In the overload valve of a hand pump, a coil spring holds a small ball on its seat. Your part sits between the two and must keep the push central, or the valve will open at the wrong pressure.

The ball is 3.5 mm in diameter and lifts by up to 1 mm. The spring is 10 mm outside and 6.4 mm inside, and pushes with 204 N. Both lie in a round room of 10.5 mm bore. Oil that passes the ball leaves through a 3.5 mm hole in the room's side wall, centred 2.1 mm behind the ball's centre, on the spring's side. The part is always in clean oil. One per pump, 2,000 a year.

The spring is nearly three times as wide as the ball, so the cup has to centre each of them separately. Turning makes both features true to one axis; the material is C45.

A 90° conical dimple, 3 mm across, holds the ball. The ball touches it on a circle about 2.5 mm across, inside the rim, so it centres itself. On the other side a 6 mm pilot, 5 mm long, enters the spring's 6.4 mm bore, and a 9 mm shoulder takes its end turn.

The 9 mm diameter leaves 0.75 mm all round in the 10.5 mm room, so the cup moves freely and oil can pass. Its front tapers to 6 mm. That opens a space just where the outlet hole enters the wall, so spilled oil has a way out beside the ball.

The part in OpenSCAD (millimetres):

```openscad
// Ball cup.

$fn = 96;

CUP_D = 9;
CUP_T = 3;
CUP_PILOT = 6;
CUP_L = 8;
CUP_DIMPLE = 3;
eps = 0.01;

// A solid of revolution about z from [diameter, z] points.
module turned(points) {
    rotate_extrude()
        polygon(concat(
            [[0, points[0][1]]],
            [for (p = points) [p[0] / 2, p[1]]],
            [[0, points[len(points) - 1][1]]]
        ));
}

difference() {
    turned([
        [CUP_D - 3, 0],
        [CUP_D, 1.5],
        [CUP_D, CUP_T],
        [CUP_PILOT, CUP_T],
        [CUP_PILOT, CUP_L - 0.5],
        [CUP_PILOT - 1, CUP_L]
    ]);
    translate([0, 0, -eps])
        cylinder(h = CUP_DIMPLE / 2 + eps, r1 = CUP_DIMPLE / 2 + eps, r2 = 0);
}
```
